This part carries the front swivel castor of a 15 kg indoor robot. We build 50 robots a year, with one each.

Datum: the swivel axis and the top face of the 4 mm base plate.

- The castor has a 44 × 44 mm top plate with four 4.5 mm holes on a 32 mm square. Its upper face must sit 22 mm above the datum face.
- The castor hangs through an open bay that reaches 36 mm to each side of the axis.
- The base plate has four M4 threads, 12 mm fore and aft and 55 mm to each side.
- Sensors start 66 mm out to each side. The robot's skin can swing to 23 mm ahead of the axis.

When someone leans on the robot, the wheel pushes up with 225 N, 14 mm off the axis in any direction. Crews change the castor with hand tools from below.

The castor has to hang from a bridge over a 72 mm bay. A strip of 2 mm DC01, laser cut and bent to a hat section, does this without tooling; zinc keeps it from rusting.

The underside of the bridge is 22 mm up. The legs stand 84 mm apart inside, clear of the bay. The strip is 44 mm wide, as the castor's plate is, and so stays behind the swinging skin. The feet end 63 mm out, short of the sensors.

The four holes in the bridge are 5.4 mm, for press-in M4 nuts, so nobody needs a spanner above it. Their centres lie 22 − 16 = 6 mm from the strip's front and rear edges, 0.9 mm less than the 6.9 mm usual for these nuts. Left free, the edges would bulge and the nuts grip less. A strip with the full 6.9 mm would be 2 × (16 + 6.9) = 45.8 mm wide and end 0.1 mm from the swinging skin. So the strip stays at 44 mm, and the nuts are pressed in while two steel jaws clamp the bridge by its front and rear edges, beside all four holes.

With the wheel turned sideways, one leg takes 225 × 57 / 86 = 149 N. At the holes that is 149 × 27 = 4.0 N m on 22 mm³, or about 180 MPa if the legs act as hinges. DC01 yields near 200 MPa. The stiff corners and the castor's own plate help, but this needs a load test.

CAD program (FreeCAD, mm):

```python
"""Castor bracket."""

import FreeCAD as App
import Part
from FreeCAD import Vector

PLATE_Z = 30
CASTOR_H = 52
CASTOR_HOLES = 32
BRACKET_W, BRACKET_T, BRACKET_LEG, BRACKET_FOOT, BRACKET_SCREW = 44, 2, 43, 63, (12, 55)


def grid(dx, dy):
    return [(x * dx / 2, y * dy / 2) for x in (-1, 1) for y in (-1, 1)]


def fillet_bends(shape, radius, corners):
    """Round the bends along x whose sharp corners are at (+-y, z)."""
    edges = []
    for e in shape.Edges:
        c = e.CenterOfMass
        if abs(c.x) < 1e-4 and any(abs(abs(c.y) - y) < 1e-4 and abs(c.z - z) < 1e-4 for y, z in corners):
            edges.append(e)
    return shape.makeFillet(radius, edges)


def hat(foot, leg, high, t, width):
    """Bent sheet with a top-hat section that stands on z = 0, with an inside radius of one thickness."""
    outer, inner = leg + t / 2, leg - t / 2  # faces of the legs
    half = [(inner, high - t), (inner, 0), (foot, 0), (foot, t), (outer, t), (outer, high)]
    outline = half + [(-y, z) for y, z in reversed(half)]
    points = [Vector(-width / 2, y, z) for y, z in outline]
    section = Part.Face(Part.makePolygon(points + points[:1]))
    sheet = section.extrude(Vector(width, 0, 0))
    sheet = fillet_bends(sheet, t, [(outer, t), (inner, high - t)])
    return fillet_bends(sheet, 2 * t, [(inner, 0), (outer, high)])


bracket = hat(BRACKET_FOOT, BRACKET_LEG, CASTOR_H + BRACKET_T - PLATE_Z, BRACKET_T, BRACKET_W)

holes = []
for d, points in ((4.5, grid(2 * BRACKET_SCREW[0], 2 * BRACKET_SCREW[1])), (5.4, grid(CASTOR_HOLES, CASTOR_HOLES))):  # 5.4 for press-in M4 nuts: clamp the front and rear edges while pressing
    for x, y in points:
        holes.append(Part.makeCylinder(d / 2, 100, Vector(x, y, -50)))

result = bracket.cut(holes)
Part.show(result)
```
